The nose of a 250 g quadcopter comes down on this piece at every landing, on grass or concrete. It also props the nose up when the craft is parked.

Datum: the axis of a cross bar, 3.5 mm thick, that runs between two upright plates.

- The plates' inner faces are 19 mm apart, and each is 1.5 mm thick.
- Their rounded chins reach 3.0 mm below the bar's axis and 3.1 mm ahead of it. Behind, their lower edge rises to 0.6 mm below the axis, 4.3 mm aft.
- The ground lies 5 mm below the axis. The chins must never touch it.
- Worst landing: a 1 m fall, 2.45 J.
- It must stay on without screws and come off by hand when the cage is open.
- 5,000 a year; 0 to 40 °C, wet grass.

Repeated blows call for something that gives and recovers, so I mould it in TPU. It is a solid block that fills the 19 mm between the plates and threads onto the bar. The bore is 3.2 mm for a 3.5 mm bar, and that stretch makes it grip.

The chins would still be exposed at the sides. The block therefore runs on to 22 mm, flush with the plates' outer faces, and is cut away there to make room for the chins. What remains is a lip under and in front of each chin, about 1.7 mm thick at the sole, which keeps the plates' edges off the ground.

The sole is flat with rounded ends, to slide and not dig in. The shape is symmetrical about its middle, where the mould parts, and the outer faces taper by 0.5° each way from there so that both halves release. How much of the 2.45 J it swallows is still to be tested.

CAD program (CadQuery, mm):

```python
"""Bumper. The nose skid, drawn lying on its side: x runs aft, y up, and z along the cross bar from the skid's middle.
The bar's axis is at x = -44.3, y = 5, and the ground at y = 0. The skid's lips wrap both chins."""

import cadquery as cq

PLATE_T = 1.5
STANDOFF_D = 3.5
CAGE_W = 19  # micro camera standard
CAGE_IN, CAGE_OUT = CAGE_W / 2, CAGE_W / 2 + PLATE_T
CHIN_AT = (-44.3, 5)  # x, y; the cross bar
DRAFT = 0.5
SOFT_GRIP = 0.3  # a soft bore is this much under what it holds
BUMPER_OUTLINE = [(-51.4, 9.6, 1), (-47.4, 0, 1.8), (-40.5, 0, 1.5), (-39.5, 3.6, 3), (-40.6, 8.6, 1.5), (-45, 10.4, 2)]  # x, y, radius
BUMPER_LIP = [(-53, 7.6), (-48.3, 7.6), (-47.5, 4), (-45.4, 1.8), (-42.6, 1.8), (-40.6, 3.4), (-38, 3.4), (-38, 12), (-53, 12)]  # room for a side plate's chin


def outline(corners):
    """A sketch through corners (x, y, radius)."""
    points = [c[:2] for c in corners]
    shape = cq.Sketch().polygon(points + points[:1])
    for x, y, radius in corners:
        shape = shape.reset().vertices(cq.selectors.NearestToPointSelector((x, y, 0))).fillet(radius)
    return shape.reset()


lip = cq.Workplane("XY", origin=(0, 0, CAGE_IN)).polyline(BUMPER_LIP).close().extrude(PLATE_T)
bore = cq.Workplane("XY").moveTo(*CHIN_AT).circle((STANDOFF_D - SOFT_GRIP) / 2).extrude(CAGE_OUT, both=True)

bumper = (
    cq.Workplane("XY")
    .placeSketch(outline(BUMPER_OUTLINE))
    .extrude(CAGE_OUT, taper=DRAFT)
    .cut(lip)
    .mirror("XY", union=True)
    .cut(bore)
)

result = bumper
```
